The glass of an underwater lamp needs a retainer. Datum: the front face of the glass, z forward. The glass is 23 mm across and 3 mm thick, and an O-ring behind it must be pressed shut until the glass meets its seat. At depth the sea pushes the glass inward, so the retainer only has to set the seal. The lamp's metal cup, 26 mm outside, has an internal M24 × 0.75 thread from z -0.5 to its rim at z 4.3. A streamlined pod is bonded on afterwards; its opening is 26.4 mm wide at z 5.5. The light leaves a 15 mm reflector 3.2 mm behind the datum and spreads widely, so shade as little as possible. Salt water; 2,400 a year.

Since the sea holds the glass once the lamp is under water, a light threaded ring is enough. I turn it from 6061 bar and anodise it.

The M24 × 0.75 thread is 3.3 mm long. Above it a relief leads to a rim 26 mm across and 1.5 mm thick, flush with the cup and 0.2 mm clear of the pod all round. The underside of the rim is at z 4.5, while the cup ends at 4.3. That 0.2 mm gap matters: the ring seats on the glass alone and closes the seal, as long as the tolerances of cup, glass and ring add up to less.

The bore is 20 mm, which leaves a ring about 1.3 mm wide on the glass and a wall of some 1.5 mm under the thread. A 1.2 mm chamfer opens the front edge to 22.4 mm for the spreading light.

CAD program (build123d, mm):

```python
"""Lamp bezel. z runs forward; the front face of the glass, the brief's datum, lies at z = 12 here."""

from math import radians, sin, tan
from build123d import *

LAMP_BEZEL_OUT, LAMP_BEZEL_BORE = [(24, 12, 0.4), (24, 15.3), (23, 15.3), (23, 16.5), (26, 16.5), (26, 18, 0.2)], [(20, 12), (20, 18, 1.2)]  # it seats on the glass alone; the rim's knurl is drawn plain
CUT = Mode.SUBTRACT


def outline(points, plane=Plane.XY):
    """A face through corners (u, v), rounded corners (u, v, radius) and arcs (u, v, "via")."""
    spots, stops = [Vector(p[0], p[1]) for p in points], []
    for k, p in enumerate(points):
        before, here, after = spots[k - 1], spots[k], spots[(k + 1) % len(points)]
        if len(p) == 2:
            stops.append([here])
        elif p[2] == "via":
            stops.append([before, here, after])
        else:
            a, b = (before - here).normalized(), (after - here).normalized()
            half = radians(a.get_angle(b)) / 2
            stops.append([here + a * (p[2] / tan(half)), here + (a + b).normalized() * (p[2] / sin(half) - p[2]), here + b * (p[2] / tan(half))])
    edges = []
    for stop, following in zip(stops, stops[1:] + stops[:1]):
        if len(stop) == 3:
            edges.append(Edge.make_three_point_arc(*stop))
        if (following[0] - stop[-1]).length > 1e-6:
            edges.append(Edge.make_line(stop[-1], following[0]))
    face = Face(Wire(edges))
    return plane * (face if face.normal_at().Z > 0 else -face)


def section(points):
    """Half a section about the z axis, from (radius, z)."""
    return outline(points, Plane.XZ)


def chamfered(row, end_r):
    """(radius, z) along a turned outline, with its chamfers; the end faces run toward end_r."""
    spots = [Vector(end_r, row[0][1]), *(Vector(p[0] / 2, p[1]) for p in row), Vector(end_r, row[-1][1])]
    out = []
    for k, p in enumerate(row, 1):
        out += [spots[k] + (spots[k + way] - spots[k]).normalized() * p[2] for way in (-1, 1)] if len(p) == 3 else [spots[k]]
    return [(v.X, v.Y) for v in out]


def turned(outside, bore=None):
    """The half section of a turned piece; a bore that begins above the lower end is blind."""
    low, high = outside[0][1], outside[-1][1]
    inside = chamfered(bore, 99)[::-1] if bore else [(0, high), (0, low)]
    floor = [(0, bore[0][1]), (0, low)] if bore and bore[0][1] > low else []
    return section(chamfered(outside, 0) + inside + floor)


def bores(holes):
    """What drill, reamer, tap and countersink take away."""
    tools = []
    for h in holes:
        r, wide = h["d"] / 2, h.get("ream", h["d"]) / 2
        mouth = [(wide, -0.5)]
        if "tap" in h:
            mouth = [(h["tap"] / 2, -0.5), (h["tap"] / 2, h["tap_depth"]), (r, h["tap_depth"])]
        if "countersink" in h:
            mouth = [(h["countersink"] / 2, -0.5), (h["countersink"] / 2, 0), (wide, h["countersink"] / 2 - wide)]
        tools.append(Plane(h["at"], z_dir=h["along"]) * Solid.revolve(section([(0, -0.5), *mouth, (wide, h["depth"]), (0, h["depth"] + 0.6 * r)]), 360, Axis.Z))
    return tools


outside = LAMP_BEZEL_OUT
bore = LAMP_BEZEL_BORE
holes = ()

with BuildPart() as piece:
    revolve(turned(outside, bore), Axis.Z)
    if holes:
        add(bores(holes), mode=CUT)

result = piece.part
```
